A motor shaft points straight down into a gear chamber, and its pinion must not slide off. Your piece goes between the pinion and the screw in the shaft's end.

Take the pinion's end face as datum. Its bore is 22 mm, with a keyway whose floor is 13.8 mm from the axis, and its tooth roots are 39 mm across. The shaft ends 0.5 mm inside the face and has an M6 thread; the screw's head is 10.5 mm wide and 3.3 mm high. The chamber's floor is 9.5 mm from the face. The teeth are straight and push nothing endwise, so 1 kN of clamping is ample. It runs in grease at about 2,600 rpm. 800 a year.

This is a plain disc, laser-cut from 3 mm mild steel, tumbled and zinc-plated. No stamping tool is needed for 800 pieces.

The diameter is 32 mm. That overlaps the bore by 5 mm all round, still covers the keyway by nearly 2 mm, so the key can't drop out, and stays inside the tooth roots. The hole is 6.6 mm for the M6 screw. Disc and head together take 6.3 mm of the 9.5 mm.

The disc bridges the bore, so it bends. For a plate held near its edge, about 1.5 F/t² gives 1.5 × 1,000/9 = 167 MPa at 1 kN. The screw is therefore tightened to only about 1.2 N m and secured with thread locker. Full M6 tension would dish the disc until it touched the shaft.

The part in FreeCAD (millimetres):

```python
"""End washer."""

import FreeCAD as App
import Part
from FreeCAD import Vector

CLEARANCE = {3: 3.4, 4: 4.5, 5: 5.5, 6: 6.6, 8: 9, 10: 11, 12: 13.5}

end_screw = 6

END_WASHER_D, END_WASHER = 32, 3
d = END_WASHER_D
bore = CLEARANCE[end_screw]
thickness = END_WASHER

part = Part.makeCylinder(d / 2, thickness)
part = part.cut(Part.makeCylinder(bore / 2, thickness + 2, Vector(0, 0, -1)))

result = part
Part.show(result)
```
